- Takes a servo's torque to one gripper finger and, through teeth, to a second crank. 150 a year.
- Datum: servo shaft axis; palm's upper face at z = 0.
- Horn on the shaft: 14 long, 7 mm hub, arms from z = 0.5 to 2, screw holes 10.4 apart. Its centre screw's head reaches z = 3.2.
- Mating gear: axis 13.6 mm away, equal and opposite turn, module 0.8, 20° pressure angle, teeth from z = 0.15 to 4.5.
- Finger pivot: 23.8 mm from the shaft, on a 2.9 mm screw. The finger's fork is open from z = −3.45 to 0.15, with ears of 4.2 mm radius.
- The arm swings from 74.5° to 10.5° outward of straight ahead. It must clear a guide link pivoted 12.3 mm ahead and 2.3 mm inward, whose end there has a radius of 3.7 mm, and the palm's edge, which has the same radius round that pivot and elsewhere in the arm's way lies within 13.6 mm of the shaft.
- Stall torque 0.18 N m, all of it through the teeth if only the second finger is blocked.

The teeth settle how this piece is made. At worst they carry 180 / 6.8 = 26 N, which on 4.2 mm of face is about 26 MPa at the root (Lewis factor 0.3). It is therefore printed solid in PLA, in 0.1 mm layers, lying on its upper face.

The pitch circle is that of a 17-tooth wheel, but only five teeth are needed: 64° of swing passes three pitches. The rest of the rim is a plain hub of 7.4 mm radius.

The horn sits in a pocket underneath, located by its hub and arm flanks. Two screws come down through the crank into its arms, and a centre hole gives access to the shaft screw.

The arm is set to the outer side to clear the guide link, and steps down to a tongue at the finger's level. The tongue is 3.1 mm thick in the 3.6 mm fork, because its upper face prints rough on support. Its bore is drilled to 2.95 mm.

The model, in FreeCAD:

```python
"""Driven crank. The servo's shaft is the Z axis, and the palm's upper face lies at z = 5 here, so heights are 5 more than in the brief.
The middle layer is the one between the ears of the finger's fork."""

import math
import FreeCAD as App
import Part
from FreeCAD import Vector

HORN_HUB_D = 7
HORN_SPAN, HORN_ROOT, HORN_TIP, HORN_HOLES = 32, 5.6, 4, (5.2, 7.2, 9.2, 11.2, 13.2)  # the double-arm horn as supplied
STUB_HOLE = HORN_HOLES[0]
HORN_PLAY = 0.1
SNIP_PLAY = 0.4
RUN_GAP = 0.3
LEAD_IN = 0.4
PIVOT_BORE = 2.95
LAYER, EAR_T, PALM_TOP, FORK_GAP = 3.3, 3.3, 5, 0.15
MID_LOW = PALM_TOP - LAYER
STACK_LOW, STACK_TOP = MID_LOW - FORK_GAP - EAR_T, PALM_TOP + FORK_GAP + EAR_T
STACK = STACK_TOP - STACK_LOW
CRANK_TONGUE = LAYER - 0.2  # the cranks' faces that are printed on support are rough, and get the wider gap
MODULE, TEETH, BACKLASH, GEAR_TOP = 0.8, 17, 0.1, 9.5
CRANK_L = 23.8
CRANK_OPEN = 64.5
EYE_R = 3.7
EAR_R = 4.2
HUB_R = 7.4
STUB_TURN = 10
STUB_FACE = PALM_TOP + 2
UP = Vector(0, 0, 1)
DOWN = Vector(0, 0, -1)


def polar(r, angle):
    return Vector(r * math.cos(math.radians(angle)), r * math.sin(math.radians(angle)), 0)


def line(start, end):
    return Part.LineSegment(start, end).toShape()


def arc(r, start, end):
    """An arc about the origin, between two angles."""
    return Part.Arc(polar(r, start), polar(r, (start + end) / 2), polar(r, end)).toShape()


def polygon(points, z=0.0):
    corners = [Vector(x, y, z) for x, y in points]
    return Part.Face(Part.makePolygon(corners + corners[:1]))


def horn(depth, reach, play=0.0):
    """The supplied horn's hub and tapered arms, cut off square at the reach."""
    end, root, tip = (HORN_SPAN - HORN_TIP) / 2, HORN_ROOT / 2 + play, HORN_TIP / 2 + play
    outline = polygon([(-end, -tip), (0, -root), (end, -tip), (end, tip), (0, root), (-end, tip)], -depth)
    arms = outline.extrude(UP * depth)
    arms = arms.common(Part.makeBox(2 * reach, HORN_SPAN, 3 * depth, Vector(-reach, -HORN_SPAN / 2, -2 * depth)))
    return arms.fuse(Part.makeCylinder(HORN_HUB_D / 2 + play, depth, Vector(0, 0, -depth)))


def eye(thickness):
    """The middle layer round a pivot, bevelled to find its way into the fork."""
    disc = Part.makeCylinder(EYE_R, thickness, Vector(0, 0, thickness), DOWN)
    return disc.makeChamfer(0.3, [e for e in disc.Edges if isinstance(e.Curve, Part.Circle)])


def horn_pocket(plane, depth, reach):
    """The room for a horn, sunk below the plane: its hub and flanks locate it, and its snipped ends lie free."""
    hub_r = HORN_HUB_D / 2 + HORN_PLAY
    lead_in = Part.makeCone(hub_r, hub_r + LEAD_IN, LEAD_IN, Vector(0, 0, -LEAD_IN))
    pocket = horn(depth, reach + SNIP_PLAY, HORN_PLAY).fuse(lead_in).removeSplitter()
    return pocket.transformed(plane.toMatrix())


def gear_outline(first, count):
    """A hub with a sector of involute teeth, 20 degrees pressure angle; the first tooth stands at this angle."""
    pitch_r, pressure = MODULE * TEETH / 2, math.radians(20)
    base_r, root_r, tip_r = pitch_r * math.cos(pressure), pitch_r - 1.25 * MODULE, pitch_r + MODULE
    involute = lambda r: math.tan(math.acos(base_r / r)) - math.acos(base_r / r)
    half = lambda r: math.degrees((math.pi * MODULE - BACKLASH) / 4 / pitch_r + involute(pitch_r) - involute(r))
    radii = [base_r + (tip_r - base_r) * k / 4 for k in range(5)]
    step = 360 / TEETH
    start, end = first - step + half(base_r), first + count * step - half(base_r)
    edges = []
    last = start
    for k in range(count):
        middle = first + k * step
        foot, heel = middle - half(base_r), middle + half(base_r)
        rise = Part.BSplineCurve()
        rise.interpolate([polar(r, middle - half(r)) for r in radii])
        fall = Part.BSplineCurve()
        fall.interpolate([polar(r, middle + half(r)) for r in reversed(radii)])
        edges += [
            arc(root_r, last, foot),
            line(polar(root_r, foot), polar(base_r, foot)),
            rise.toShape(),
            arc(tip_r, middle - half(tip_r), middle + half(tip_r)),
            fall.toShape(),
            line(polar(base_r, heel), polar(root_r, heel)),
        ]
        last = heel
    edges += [
        arc(root_r, last, end),
        line(polar(root_r, end), polar(HUB_R, end + 8)),
        arc(HUB_R, end + 8, start - 8 + 360),
        line(polar(HUB_R, start - 8), polar(root_r, start)),
    ]
    return Part.Face(Part.Wire(edges))


def crank_arm(side, z):
    """Along X, set to the outer side so that it clears the guide link and the palm until well past the jaws' meeting."""
    return polygon([(0, side * 0.6), (CRANK_L, side * -0.8), (CRANK_L, side * 3.1), (2, side * (HUB_R - 0.3))], z)


def crank(side, first, count, thick_from, low, gap):
    """The gear's axis is Z, the arm lies along X, and its end is a tongue in the middle layer; the gear lies over the palm by the gap."""
    arm = crank_arm(side, low).extrude(UP * (GEAR_TOP - low))
    arm = arm.cut(Part.makeCylinder(thick_from, LAYER + gap + RUN_GAP, Vector(0, 0, PALM_TOP + gap), DOWN))
    arm = arm.cut(Part.makeCylinder(EAR_R + 0.4, 4 * STACK, Vector(CRANK_L, 0, -2 * STACK)))

    tongue = crank_arm(side, MID_LOW).extrude(UP * CRANK_TONGUE)
    tongue = tongue.cut(Part.makeCylinder(CRANK_L - EAR_R - 2, 4 * STACK, Vector(0, 0, 2 * STACK), DOWN))

    piece = arm.fuse(tongue).removeSplitter()
    piece = piece.fuse(eye(CRANK_TONGUE).translated(Vector(CRANK_L, 0, MID_LOW))).removeSplitter()
    piece = piece.cut(Part.makeCylinder(PIVOT_BORE / 2, 4 * STACK, Vector(CRANK_L, 0, -2 * STACK)))

    gear = gear_outline(first, count).extrude(UP * (GEAR_TOP - PALM_TOP - gap))
    return piece.fuse(gear.translated(Vector(0, 0, PALM_TOP + gap))).removeSplitter()


STUB_SCREWS = [polar(side * STUB_HOLE, STUB_TURN - CRANK_OPEN) for side in (1, -1)]

piece = crank(1, -90 - CRANK_OPEN - 1.25 * 360 / TEETH, 5, 15.3, MID_LOW, RUN_GAP)
horn_plane = App.Placement(
    Vector(0, 0, PALM_TOP + RUN_GAP),
    App.Rotation(Vector(0, 0, 1), STUB_TURN - CRANK_OPEN) * App.Rotation(Vector(1, 0, 0), 180),
)
piece = piece.cut(horn_pocket(horn_plane, STUB_FACE - PALM_TOP - RUN_GAP, HUB_R + 2))
piece = piece.cut(Part.makeCylinder(2.1, 1.3, Vector(0, 0, STUB_FACE)))  # room for the head of the centre screw
piece = piece.cut(Part.makeCylinder(1.6, 2 * GEAR_TOP))
for screw in STUB_SCREWS:
    piece = piece.cut(Part.makeCylinder(1.1, 2 * GEAR_TOP, screw))

result = piece.removeSplitter()
Part.show(result)
```
